- One end length of a long vacuum tank. The tank is also half of the backbone from which a suction spreader's cups hang.
- A tank is 15,750 mm long and made of three equal lengths in line, with one cross-section, to be chosen here.
- Datum: the end that meets the middle length. The other end is closed by a cap.
- On top, 1,925 and 4,025 mm from the datum, sit two 40 mm round bosses for 10 mm hoses.
- Bending is highest at the datum, 15 kN m about the horizontal axis.
- Inside pressure may fall to -1 bar. Joints must be airtight.
- 12 a year, in a dry hall.

A tank that is also a beam wants depth for bending and a wall that doesn't suck in. I take 150 x 250 x 5 mm hollow section, standing on edge. Its section modulus is about 265 cm³, so 15 kN m gives 57 MPa.

Vacuum loads the tall sides as plates. A 240 mm strip held at both edges, under 0.1 MPa, sees 0.1 x 240² / 12 x 6 / 5² = 115 MPa at its edges. S235 stands that, and it welds without fuss, which matters for airtight seams.

Standard section only has to be sawn to 5,250 mm, a third of the tank, and drilled. The two holes in the top wall are 16 mm. That is wider than the hoses they feed, and small enough for the 40 mm bosses to leave a broad ring for the weld around them.

The model, in build123d:

```python
"""Spine tube."""

from collections import namedtuple
from build123d import *

Section = namedtuple("Section", "w h wall")
SPINE = Section(150, 250, 5)
SPINE_TUBE_L = 5250
VALVE_PORT = 16
SHELF_ROWS = (350, 1750, 3150, 4550, 5950, 6650)
SHELF_Y = sorted(s * y for s in (-1, 1) for y in SHELF_ROWS)
VALVE_Y = SHELF_Y[::2]  # the whole tank's holes, from its middle: one in line with every second valve shelf beside the backbone


def box_section(size):
    """Cold-formed hollow section, EN 10219: outside corners of twice the wall."""
    with BuildSketch() as section:
        RectangleRounded(size.w, size.h, 2 * size.wall)
        RectangleRounded(size.w - 2 * size.wall, size.h - 2 * size.wall, size.wall, mode=Mode.SUBTRACT)
    return section.sketch


def tank_top(y):
    return Location((0, SPINE.h / 2, SPINE_TUBE_L / 2 - y), (-90, 0, 0))


k = -1

middle = k * SPINE_TUBE_L
with BuildPart() as tube:
    extrude(box_section(SPINE), SPINE_TUBE_L)
    with Locations([tank_top(y - middle) for y in VALVE_Y if abs(y - middle) < SPINE_TUBE_L / 2]):
        Hole(VALVE_PORT / 2, 2 * SPINE.wall)

result = tube.part
```
